Each of the two differential bearings in a rear axle sits half in the gear carrier and half under a removable cap. Design the cap; 120,000 are needed a year.

Positions are from the unit's centre, along the axle:
- The bearing cup is 75 mm across and lies from 80.5 to 96. A 2.5 mm shim fills the space to a shoulder at 98.5, which must stay open to 67 mm across for the bearing's cage.
- The joint face runs through the axle's centre line. The carrier has two M12 x 1.25 holes in it at 86.5, 46 above and below the axle, threaded 28 deep. The bolts are class 12.9, 55 long under a head with a 21 mm flange, and are tightened to 140 N m.
- The bearing pushes with up to 45 kN across the axle, 30 kN of it straight off the carrier.
- With both caps on, the unit must pass through a 220 mm round opening, square to the joint face's bolts.
- Beside one of the two caps sits a coil, which ends 74.8 from the centre. Two tabs on it reach on to 86.3, above and below the cap, and come within 59 of the axle's centre line.
- It runs in gear oil.

Two bolts at 140 N m clamp with about 140 / (0.2 x 0.012) = 58 kN each, so 117 kN stands against the 30 kN that lifts the cap. I make it a sand casting in ductile iron, which bears the bending that a brittle iron might not.

At its crown the arch has 12 mm of iron over the cup, and more toward the shoulder. Its outer end is rounded off, so that a pair of caps spans 218.3 mm and passes the opening.

The bolt seats are flat, 30 mm above the joint, which puts 25 mm of thread into the carrier, about two diameters. The holes are 12.5 mm, so the bolts don't locate the cap; the cup and shim do.

For that the seat must be true to the carrier's half. It is roughed first, then finished with the cap bolted on, and the cap stays with that side. The two caps look alike and each fits either side, so without a mark they could be swapped, and neither seat would be true any more. Before the caps first come off after finishing, each one and the carrier beside it are therefore stamped with the same 5 mm letter, L or R. The letters go on the outer faces by the upper bolt, one on each side of the joint, where they can be read with the differential in place. I ask the carrier's designer to put its two letters on the carrier's drawing.

CAD program (FreeCAD, mm):

```python
"""Bearing cap. The origin is the unit's centre, X is up and Y runs along the axle. The joint face is at z = 0, and the cap rises from it toward -Z."""

import math

import FreeCAD as App
import Part
from FreeCAD import Vector

CASE_BEARING = (45, 75, 20, 20, 15.5)  # 32009
LIP_BACK = 98.5
LIP_R = 33.5  # the shoulder and shim clear the bearing's cage from 67 across
SEAT_R = CASE_BEARING[1] / 2
PEDESTAL_IN = 76
PEDESTAL_OUT = 106
MOUTH, MOUTH_R = 79, 40.5  # the seats open out toward the unit's centre
CAP_BOLT = 46
CAP_BOLT_SIDE = 86.5
CAP_SEAT = 30
CAP_HALF, CAP_R, CAP_WAIST, CAP_SPOT = 57.5, 54, 49.5, 22


def outline(corners, z=0):
    """A closed wire through (x, y) corners at height z; a third number rounds that corner."""
    points = [Vector(corner[0], corner[1], z) for corner in corners]
    bends = []
    for i, (x, y, *radius) in enumerate(corners):
        point = points[i]
        if not radius:
            bends.append([point])
            continue
        back = (points[i - 1] - point).normalize()
        ahead = (points[(i + 1) % len(points)] - point).normalize()
        half_angle = back.getAngle(ahead) / 2
        inward = (back + ahead).normalize()
        reach = radius[0] / math.tan(half_angle)
        depth = radius[0] / math.sin(half_angle) - radius[0]
        bends.append([point + back * reach, point + inward * depth, point + ahead * reach])
    edges = []
    for last, bend in zip(bends[-1:] + bends[:-1], bends):
        edges.append(Part.LineSegment(last[-1], bend[0]).toShape())
        if len(bend) == 3:
            edges.append(Part.Arc(*bend).toShape())
    return Part.Wire(edges)


ON_AXLE = Vector(0, 1, 0)  # the axle runs along Y within the carrier
CAP_BOLT_PLACES = [(up * CAP_BOLT, CAP_BOLT_SIDE) for up in (1, -1)]


def turned(corners):
    """A solid of revolution about the axle through (radius, height) corners."""
    profile = Part.Face(outline(corners))
    profile.rotate(Vector(0, 0, 0), ON_AXLE, -90)  # the seam lies toward +Z, clear of the cap
    return profile.revolve(Vector(0, 0, 0), ON_AXLE, 360)


def axle_bore():
    return turned([(0, 70), (MOUTH_R, 70), (MOUTH_R, MOUTH), (SEAT_R, MOUTH), (SEAT_R, LIP_BACK), (LIP_R, LIP_BACK), (LIP_R, 120), (0, 120)])


def cap_blank():
    """The cap before its seat, bolt holes and bolt seats are cut."""
    arch = (
        turned([(0, PEDESTAL_IN + 0.2), (CAP_WAIST, PEDESTAL_IN + 1.5, 3), (CAP_WAIST, 91, 2), (CAP_R, 93, 2.5), (CAP_R, PEDESTAL_OUT - 2.5, 5), (0, PEDESTAL_OUT + 2.5)])
        .common(Part.makeCone(116, 119, 61, Vector(0, -12, -60)))
        .common(Part.makeBox(300, 300, 60, Vector(-150, -150, -61)))
    )
    sections = []
    for z, lean, inner, outer in ((0, 0, 2, 8), (-CAP_SEAT - 1.5, 0.7, 8.5, 11)):
        half = [(CAP_HALF - lean, PEDESTAL_IN + lean, inner), (CAP_HALF - lean, 93.5 - lean, outer), (28, PEDESTAL_OUT - 2 * lean, 40)]
        sections.append(outline(half + [(-x, y, r) for x, y, r in half[::-1]], z))
    return Part.makeLoft(sections, True).fuse(arch)


# Its seat is finished together with the carrier's, bolted on, and it stays with that side; cup and shim locate it
# Before it first comes off, it and the carrier are stamped L or R on their outer faces by the upper bolt; both caps are built from this program, so the letter isn't drawn
result = cap_blank().cut(axle_bore())
for x, y in CAP_BOLT_PLACES:
    bolt_hole = Part.makeCylinder(6.25, CAP_SEAT, Vector(x, y, -CAP_SEAT))
    spotface = Part.makeCylinder(CAP_SPOT / 2, 60 - CAP_SEAT, Vector(x, y, -60))
    result = result.cut(bolt_hole).cut(spotface)
for x in (CAP_BOLT + 10, -CAP_BOLT - 10):
    end_seat = Part.makeBox(20, 3 * PEDESTAL_OUT, 5, Vector(x - 10, -1.5 * PEDESTAL_OUT, -CAP_SEAT - 5))
    result = result.cut(end_seat)

result = result.removeSplitter()
Part.show(result)
```
